- Guides the stem of an oil-operated inlet valve in a vacuum pump, and parts pressure oil below from vacuum above.
- Datum: the flat floor of a 34 mm wide throat; heights are from there.
- Below the floor is a thread M24 × 1.5, 12 mm deep. A copper sealing ring 24 × 29 × 2 lies on the floor.
- Oil at 2.6 bar enters from the side below -12.5 mm; this opening must stay free.
- The stem is stainless steel, 9.95 mm in diameter, and slides 12 mm. An O-ring in it, 7.5 × 1.5, travels between +9 and -3 mm and must always stay inside the guide.
- The stem is in place first; the guide goes over it from above.
- The valve disc's hub comes down to +33 mm.
- Oil at 80 °C, thousands of strokes.
- 3,000 a year.

A stainless stem sliding in stainless or aluminium could gall, so the guide is phosphor bronze, turned from bar.

The 10 mm bore gives the stem 0.05 mm of play in diameter and is 29 mm long, nearly three diameters, which keeps the valve disc square. It reaches from -9 to +20 mm, so the O-ring stays at least 4 mm inside the plain bore at either end of its stroke. The nose ends 3.5 mm above the oil opening, and the top stays 13 mm below the lowered hub.

A 30 mm collar presses on the copper ring, and a relief behind it lets the M24 thread screw fully home. Above the collar the body is a 17 mm hexagon, 15 mm tall. It gives the upper part of the bore its length and takes a tubular socket that reaches down the throat over the stem.

The lower mouth opens to 10.8 mm with a 30° cone, because that end passes over the O-ring at assembly.

The model, in OpenSCAD:

```openscad
// Valve guide. z = 0 is the collar's underside, 2 mm above the throat's floor.

$fn = 96;

LEAD_IN = 0.8;
GUIDE_THREAD = 24;
GUIDE_NOSE = 11;
GUIDE_H = 18;
GUIDE_HEX = 17;
STEM_D = 10;
GUIDE_COLLAR = 30;
GUIDE_COLLAR_T = 3;
GUIDE_RELIEF = [GUIDE_THREAD - 2.3, -3, 0];  // diameter, start, end

eps = 0.01;

// A cone of 30 degrees that lets an O-ring into a bore.
module lead_in(mouth) {
    height = 2;
    translate([0, 0, -eps])
        cylinder(
            h = height + eps,
            r1 = mouth / 2 + eps * tan(30),
            r2 = mouth / 2 - height * tan(30)
        );
}

// A solid of revolution about z from [diameter, z] corners.
module turned(profile) {
    rotate_extrude()
        polygon([for (p = profile) [p[0] / 2, p[1]]]);
}

GUIDE_PROFILE = [
    [GUIDE_THREAD - 2, -GUIDE_NOSE],
    [GUIDE_THREAD, 1 - GUIDE_NOSE],
    [GUIDE_THREAD, GUIDE_RELIEF[1]],
    [GUIDE_RELIEF[0], GUIDE_RELIEF[1]],
    [GUIDE_RELIEF[0], GUIDE_RELIEF[2]],
    [GUIDE_COLLAR, 0],
    [GUIDE_COLLAR, GUIDE_COLLAR_T]
];

module guide() {
    difference() {
        union() {
            turned(concat([[0, -GUIDE_NOSE]], GUIDE_PROFILE, [[0, GUIDE_COLLAR_T]]));
            cylinder(h = GUIDE_H, r = GUIDE_HEX / 2 / cos(30), $fn = 6);
        }
        translate([0, 0, -GUIDE_NOSE - eps])
            cylinder(h = GUIDE_NOSE + GUIDE_H + 2 * eps, d = STEM_D);
        translate([0, 0, -GUIDE_NOSE])
            lead_in(STEM_D + LEAD_IN);
    }
}

guide();
```
